This lower shell of a round pool robot, 330 mm across, works in chlorinated water and sun; 50,000 are needed a year. Measured from the centre at floor level, forks with 7 mm stems turn at radius 120 on both axes under seats 42.5 up (42.9 on x), the x pair settable to 0 and ±15° by a sprung pip at radius 20.5, the y pair fixed; each fork has a 30° slot for stops at radius 22.5, opposite the pip; brush strips 92 × 12 × 11 sit at (74, −66), each on two 2.9 mm screws 54.6 apart along y, and rubber inlet flaps at (92, −73), 39 up, each clamped by three 2.2 mm screws 20 apart along y at x = 102.2, each with a twin half a turn round; a 129 × 108 pod, turned 31.5°, ends flush with the sole at 10, and a filter rests at 54. The upper shell meets the rim at 59 on x, arching to 94.5 on y, and 34.6 wide latches pivot at radius 157.5, 54 up on x and 84 on y, each pulling with up to 100 N.

The shell must hold debris, locate many neighbours and stand sun, so I mould it in ASA with a 3.2 mm outer wall, 2.8 mm walls round the wheels and brushes, and a sleeve round the pod that thins from 3 mm at its foot to 2.1 mm at its top.

- **Rim:** a 3 mm lip stands inside the seam and carries the upper shell.
- **Latches:** a 5 mm bar spans each 37 mm recess. With built-in ends, 100 N gives 100 × 37/12 over 12.3 mm³, or 25 MPa.
- **Wheels:** x wells have three dimples and one stop; y wells have one dimple and two stops, which lock the fork. One fork then suits all four.
- **Pod:** the opening leaves 0.4 mm at the sole and guide ribs flare up from it, so a tilted pod finds its seat.
- **Inlets:** raised throats keep settled debris from running back.
- **Draining:** eight slots and four small holes beside the wells let water out.

The mould parts along the seam, and steps down to the middle of the bar in each latch recess.

CAD program (CadQuery, mm):

```python
"""Base."""

import math
import cadquery as cq

RIM_R, WALL = 165, 3.2
SEAM_END_Z, SEAM_SIDE_Z, SEAM_KNEE_X, SEAM_BLEND_R = 59, 94.5, 138, 40
LIP_H = 3
LIP_R = 163.3
DRAFT, LEAST_DRAFT = 1, 0.6
PILOT_D = 2.3
CLEAR_D = 3.2
SMALL_BOSS_D = 5
SMALL_PILOT_D = 1.75
SOLE_Z, SOLE_HALF, SOLE_CORNER_R, BASE_BAND_H = 10, 126, 139.5, 4
BOWL_FULLNESS = (1.9, 1.15, 1.9)  # of the flank at the ends, the corners and the sides
INNER_WALL = 2.8
WHEEL_CIRCLE_R, WELL_D, WELL_ROOF_Z, SOCKET_TOP_Z = 120, 52, 42.5, 48
THROAT_AT, THROAT_L, THROAT_W, THROAT_LIP = (92, -73), 83, 18, 0.8
THROAT_TOP_Z, THROAT_DRAFT = 39, 2.5
BRUSH_AT, BRUSH_L, BRUSH_W = (74, -66), 92, 12
BRUSH_H = 11
BRUSH_SCREW_PITCH = 54.6
DRAIN_R, DRAIN_SIDE, DRAIN_L, DRAIN_W, WEEP_AT, WEEP_D = 123.5, 33, 6, 2.5, (29.5, 110), 2.5
CLAMP_OFFSET = 10.2
CLAMP_SCREW_COUNT = 3
CLAMP_SCREW_PITCH = 20
LEDGE_ANGLES, LEDGE_R = (25, 70, 110, 155), 141  # ribs under the filter's rim
SLEEVE_ROOM, SLEEVE_T, GUIDE_T, GUIDE_ANGLE, GUIDE_X = 8, 2.1, 1.3, 28, 22  # the sleeve stands off the pod, and ribs funnel it in
DISC_T = 3
STEM_D = 7
STEM_PLAY = 0.2
PIP_R = 20.5
PIP_D = 3
PIP_H = 0.8
STEER, STOP_R, STOP_D = 15, 22.5, 3
END_LIFT = 0.4
WASHER_D = 12
RECESS_W = 37
RECESS_R = 150.5
PIVOT_R = 157.5
BAR_D = 5
PIVOT_END_Z, PIVOT_SIDE_Z = 54, 84
POD_TURN = 31.5
POD_R = 64.6
POD_FLAT = 54.1
POD_CORNER_R = 10
SLEEVE_PLAY = 0.4
FLOOR_Z = SOLE_Z + WALL
FILTER_Z = 54
FAR = 260
WHEELS_AT = [(WHEEL_CIRCLE_R, 0, END_LIFT), (-WHEEL_CIRCLE_R, 0, END_LIFT), (0, WHEEL_CIRCLE_R, 0), (0, -WHEEL_CIRCLE_R, 0)]
LATCHES = [(0, PIVOT_END_Z), (90, PIVOT_SIDE_Z), (180, PIVOT_END_Z), (270, PIVOT_SIDE_Z)]
CLAMP_AT = (THROAT_AT[0] + CLAMP_OFFSET, THROAT_AT[1])
CLAMP_SCREWS = [(CLAMP_AT[0], CLAMP_AT[1] + (k - CLAMP_SCREW_COUNT // 2) * CLAMP_SCREW_PITCH) for k in range(CLAMP_SCREW_COUNT)]
BRUSH_SCREWS = [(BRUSH_AT[0], BRUSH_AT[1] + k * BRUSH_SCREW_PITCH / 2) for k in (-1, 1)]


def tan(degrees):
    return math.tan(math.radians(degrees))


def polar(radius, degrees, z=0):
    return cq.Vector(radius * math.cos(math.radians(degrees)), radius * math.sin(math.radians(degrees)), z)


def both_ends(points):
    """The points, and their twins half a turn about the upright axis."""
    return [*points, *((-x, -y) for x, y in points)]


def pos(x, y=0, z=0):
    return cq.Location(cq.Vector(x, y, z))


def turn(degrees):
    """A turn about the upright axis."""
    return cq.Location(cq.Vector(0, 0, 0), cq.Vector(0, 0, 1), degrees)


def copies(shape, places):
    """The shape at each of the places, which lie clear of each other."""
    return cq.Compound.makeCompound([solid for place in places for solid in shape.moved(place).Solids()])


def post(z0, z1, d, draft=DRAFT):
    """A round boss or core pin, d across at z0, that narrows toward z1."""
    height, foot, way = abs(z1 - z0), cq.Vector(0, 0, z0), cq.Vector(0, 0, math.copysign(1, z1 - z0))
    if draft:
        return cq.Solid.makeCone(d / 2, d / 2 - height * tan(draft), height, foot, way)
    return cq.Solid.makeCylinder(d / 2, height, foot, way)


def pilot(z0, z1, d=PILOT_D):
    """A cored hole with a lead-in at z0. A deep one has draft, and is d across halfway down."""
    draft = LEAST_DRAFT if abs(z1 - z0) > 6 else 0
    return post(z0, z1, d + abs(z1 - z0) * tan(draft), draft).fuse(post(z0, z0 + math.copysign(0.5, z1 - z0), d + 0.7, 45))


def drafted(outline, z0, z1, draft=DRAFT, offset=0):
    """A prism of outline(offset) at z0, whose sides lean in toward z1."""
    sections = ((z0, offset), (z1, offset - abs(z1 - z0) * tan(draft)))
    return cq.Solid.makeLoft([outline(grow).moved(pos(0, 0, z)) for z, grow in sections], True)


def oblong(length, width, radius=0):
    """An outline for drafted(): a rectangle, with round corners, or a slot if they meet."""
    def outline(grow):
        size = (length + 2 * grow, width + 2 * grow)
        if 2 * radius >= min(length, width):
            return cq.Workplane().slot2D(max(size), min(size), 0 if length > width else 90).val()
        wire = cq.Workplane().rect(*size).val()
        return wire.fillet2D(radius + grow, wire.Vertices()) if radius else wire
    return outline


def skinned(belts, parameters):
    """A solid between two level rings of points. Each belt is smooth through its rings and starts where the last one ends."""
    wires, faces = [], []
    for belt in belts:
        wires = wires[-1:] + [
            cq.Wire.assembleEdges([cq.Edge.makeSpline(list(points), periodic=True, parameters=parameters)]) for points in belt
        ]
        # A flank has a seam besides its rings; a lid has only one ring
        flanks = [face for face in cq.Solid.makeLoft(wires, len(wires) == 2).Faces() if len(face.Edges()) > 1]
        faces = (faces or [cq.Face.makeFromWires(wires[0])]) + flanks
    return cq.Solid.makeSolid(cq.Shell.makeShell([*faces, cq.Face.makeFromWires(wires[-1])])).fix()


def level(points, z):
    return [cq.Vector(p.x, p.y, z) for p in points]


def rings_inside(meridians, inset, first, last=None):
    """Rings of a surface that lies inset under the meridians. Its ends are mitred to the faces whose normals are first and last."""
    moved = []
    for k, line in enumerate(meridians):
        before, after = meridians[k - 1], meridians[(k + 1) % len(meridians)]
        rising = [line[min(j + 1, len(line) - 1)] - line[max(j - 1, 0)] for j in range(len(line))]
        normals = [((b - p).normalized() + (p - a).normalized()).cross(up).normalized() for a, p, b, up in zip(before, line, after, rising)]
        for j, other in ((0, first), (-1, last)):
            if other:
                normals[j] = (normals[j] + other[k]) * (1 / (1 + normals[j].dot(other[k])))
        moved.append([p - n * inset for p, n in zip(line, normals)])
    return list(zip(*moved))


def seam_z(x):
    rise = SEAM_SIDE_Z - SEAM_END_Z
    radius = (SEAM_KNEE_X**2 + rise**2) / (2 * rise)
    return max(SEAM_END_Z, SEAM_SIDE_Z - radius + math.sqrt(radius**2 - x**2))


def under_seam(lift=0):
    """All that lies under the seam, which is level at the ends and arches over the sides."""
    end, side = SEAM_END_Z + lift, SEAM_SIDE_Z + lift
    return (
        cq.Workplane("XZ", origin=(0, FAR, 0))
        .moveTo(-SEAM_KNEE_X, end)
        .threePointArc((0, side), (SEAM_KNEE_X, end))
        .lineTo(FAR, end)
        .lineTo(FAR, -FAR)
        .lineTo(-FAR, -FAR)
        .lineTo(-FAR, end)
        .close()
        .extrude(2 * FAR)
        .edges("|Y")
        .filter(lambda e: abs(e.Center().x) < RIM_R)
        .fillet(SEAM_BLEND_R)
    )


def latch_bay(back_r, z0, z1, grow=0, draft=LEAST_DRAFT):
    """The room for the latch at +x, from back_r outward; it widens from z0 toward z1."""
    depth = 40
    return drafted(oblong(depth, RECESS_W, 1.5), z0, z1, -draft, grow).moved(pos(back_r + depth / 2))


def pod_outline(grow=0):
    radius, flat = POD_R + grow, POD_FLAT + grow
    x = math.sqrt(radius**2 - flat**2)
    wire = (
        cq.Workplane()
        .moveTo(-x, -flat)
        .lineTo(x, -flat)
        .threePointArc((radius, 0), (x, flat))
        .lineTo(-x, flat)
        .threePointArc((-radius, 0), (-x, -flat))
        .close()
        .val()
    )
    return wire.fillet2D(POD_CORNER_R + grow, wire.Vertices())


def round_pod(angles, xs):
    """Places on the outline of the pod's sole, with +x outward: at angles on both round ends, and at xs on both flats."""
    ends = [turn(end + angle) * pos(POD_R) for end in (0, 180) for angle in angles]
    return ends + [turn(side) * pos(POD_FLAT, x) for side in (90, 270) for x in xs]


def bowl_body(inset=0):
    """A rounded square sole that swells into the round rim."""
    angles, meridians = list(range(0, 360, 10)), []
    for angle in angles:
        lean, square = math.cos(math.radians(2 * angle)), math.cos(math.radians(4 * angle))
        sole_r = (SOLE_HALF + SOLE_CORNER_R + (SOLE_HALF - SOLE_CORNER_R) * square) / 2
        end, corner, side = BOWL_FULLNESS
        fullness = ((end + side) / 2 * (1 + square) + corner * (1 - square) + (end - side) * lean) / 2
        height = seam_z(polar(RIM_R, angle).x) - BASE_BAND_H - SOLE_Z
        swell = lambda s: 0.9 * (1 - (1 - s) ** fullness) + 0.1 * s
        meridians.append([polar(sole_r + (RIM_R - 0.2 - sole_r) * swell(s), angle, SOLE_Z + height * s) for s in (0, 0.1, 0.23, 0.39, 0.58, 0.79, 1)])
    rings = rings_inside(meridians, inset, [cq.Vector(0, 0, -1)] * len(angles), [polar(1, a) for a in angles])
    band = [polar(RIM_R + 0.2 - inset, a, seam_z(polar(RIM_R, a).x) + 2 * LIP_H) for a in angles]
    return skinned([rings, [band], [level(band, SEAM_SIDE_Z + 20)]], [*angles, 360])


def throat_outline(grow=0):
    return oblong(THROAT_W, THROAT_L, THROAT_W / 2)(grow).moved(pos(*THROAT_AT))


def brush_outline(grow=0):
    return oblong(BRUSH_W, BRUSH_L, 2)(grow).moved(pos(*BRUSH_AT))


def base_room(depth=1):
    """The debris trough, depth wall thicknesses inside the base's outer face."""
    wall, inner = WALL * depth, INNER_WALL * depth
    ends = [turn(0), turn(180)]
    room = (
        cq.Workplane(obj=bowl_body(wall))
        .cut(copies(post(0, WELL_ROOF_Z + inner, WELL_D + 2 * inner + 0.4), [pos(*p) for p in WHEELS_AT]))
        .cut(copies(drafted(throat_outline, 0, THROAT_TOP_Z, THROAT_DRAFT, wall + 0.1), ends))
        .cut(copies(drafted(brush_outline, 0, SOLE_Z + BRUSH_H + inner, DRAFT, inner + 0.4), ends))
    )
    bay = latch_bay(RECESS_R, SEAM_SIDE_Z + 25, 0, wall - 0.45)
    return room.cut(copies(bay, [turn(angle) for angle, _ in LATCHES]))


def sleeve_bore():
    """A funnel that is close round the pod only at the sole, so that a tilted pod neither jams nor misses it."""
    flare = math.degrees(math.atan((SLEEVE_ROOM - SLEEVE_PLAY) / (FILTER_Z - SOLE_Z)))
    return drafted(pod_outline, SOLE_Z, FILTER_Z + 1, -flare, SLEEVE_PLAY).moved(turn(POD_TURN))


def lap_zone(lift, radius, margin):
    """Where the base's lip stands inside the upper shell's rim: all round, but not at the latches."""
    zone = cq.Workplane(obj=post(SEAM_END_Z - 10, SEAM_SIDE_Z + 10, 2 * radius, 0)).intersect(under_seam(lift))
    gap = cq.Workplane().box(60, RECESS_W + 2 * (WALL + margin), FAR).val()
    return zone.cut(copies(gap, [turn(angle) * pos(RIM_R) for angle in (0, 90, 180, 270)]))


def make_base():
    ends = [turn(0), turn(180)]
    wheels = [pos(*p) for p in WHEELS_AT]

    # Ledges under the filter's rim
    ledge = drafted(oblong(30, 1.4), FILTER_Z, SOLE_Z, -LEAST_DRAFT).moved(pos(LEDGE_R + 15))
    ledges = copies(ledge, [turn(angle + end) for angle in LEDGE_ANGLES for end in (0, 180)])
    inside = cq.Workplane(obj=ledges).intersect(bowl_body(WALL / 2))

    # The trough's inner wall, and the ribs inside it that guide the pod
    guide = drafted(oblong(SLEEVE_ROOM + 1, GUIDE_T), FILTER_Z - 1, FLOOR_Z - 1, -LEAST_DRAFT).moved(pos((SLEEVE_ROOM + 1) / 2))
    sleeve = (
        cq.Workplane(obj=drafted(pod_outline, FILTER_Z, FLOOR_Z - 1, -LEAST_DRAFT, SLEEVE_ROOM + 0.3 + SLEEVE_T))
        .cut(drafted(pod_outline, FILTER_Z, FLOOR_Z - 1, LEAST_DRAFT, SLEEVE_ROOM + 0.3))
        .union(copies(guide, round_pod((-GUIDE_ANGLE, 0, GUIDE_ANGLE), (-GUIDE_X, GUIDE_X))))
        .rotate((0, 0, 0), (0, 0, 1), POD_TURN)
    )

    under_rim = under_seam().union(lap_zone(LIP_H, LIP_R, 1.5))
    base = (
        cq.Workplane(obj=bowl_body())
        .union(copies(drafted(throat_outline, SOLE_Z - THROAT_LIP, THROAT_TOP_Z - 1, -DRAFT, WALL - 0.3), ends))
        .cut(base_room())
        .intersect(under_rim)
        .union(inside)
        .union(sleeve)
        .cut(sleeve_bore())
    )

    # Suction throats, with bosses for the inlet flaps' clamps, and brush pockets
    clamp_screws = [pos(*p) for p in both_ends(CLAMP_SCREWS)]
    brush_screws = [pos(*p) for p in both_ends(BRUSH_SCREWS)]
    base = (
        base.union(copies(post(THROAT_TOP_Z, FLOOR_Z - 1, SMALL_BOSS_D, -LEAST_DRAFT), clamp_screws))
        .cut(copies(pilot(THROAT_TOP_Z, THROAT_TOP_Z - 10, SMALL_PILOT_D), clamp_screws))
        .cut(copies(drafted(throat_outline, 0, THROAT_TOP_Z + 1, THROAT_DRAFT, 0.15), ends))
        .cut(copies(drafted(brush_outline, 0, SOLE_Z + BRUSH_H, DRAFT, 0.35), ends))
        .cut(copies(post(SOLE_Z, THROAT_TOP_Z, CLEAR_D, 0), brush_screws))
    )

    # Wheel wells, each with a socket for the fork's stem
    base = (
        base.cut(copies(post(0, WELL_ROOF_Z, WELL_D + 0.4), wheels))
        .union(copies(post(WELL_ROOF_Z + 1, SOCKET_TOP_Z, WASHER_D), wheels))
        .cut(copies(pilot(WELL_ROOF_Z, SOCKET_TOP_Z, STEM_D + STEM_PLAY), wheels))
    )

    # End wells have three detents and one stop; side wells one detent and two stops, which lock the fork
    for x, y, z in WHEELS_AT:
        detents, stops = ((-STEER, 0, STEER), (0,)) if x else ((0,), (-STEER, STEER))
        centre = cq.Vector(x, y, z)
        pip = post(WELL_ROOF_Z, WELL_ROOF_Z + PIP_H + 0.2, PIP_D + 0.1, 40)
        stop = post(WELL_ROOF_Z + 1, WELL_ROOF_Z - DISC_T, STOP_D)
        base = base.cut(copies(pip, [cq.Location(polar(PIP_R, a) + centre) for a in detents]))
        base = base.union(copies(stop, [cq.Location(polar(STOP_R, 180 + a) + centre) for a in stops]))

    # Drains beside the wells
    drain = cq.Workplane().slot2D(DRAIN_L, DRAIN_W, 90).extrude(FLOOR_Z + 7).val()
    weep = cq.Workplane().circle(WEEP_D / 2).extrude(FLOOR_Z + 7).val()
    drains_at = [turn(angle) * pos(DRAIN_R, side) for angle in (0, 90, 180, 270) for side in (DRAIN_SIDE, -DRAIN_SIDE)]
    weeps_at = [pos(i * WEEP_AT[0], j * WEEP_AT[1]) for i in (-1, 1) for j in (-1, 1)]
    base = base.cut(copies(drain, drains_at)).cut(copies(weep, weeps_at))

    # Latch recesses, each spanned by its pivot bar
    for angle, z in LATCHES:
        bar = cq.Workplane("XZ", origin=(PIVOT_R, 0, z)).cylinder(RECESS_W + WALL, BAR_D / 2)
        base = (
            base.cut(latch_bay(RECESS_R, z, 0).moved(turn(angle)))
            .cut(latch_bay(RECESS_R, z, z + 30).moved(turn(angle)))
            .union(bar.rotate((0, 0, 0), (0, 0, 1), angle))
        )
    return base


result = make_base()
```
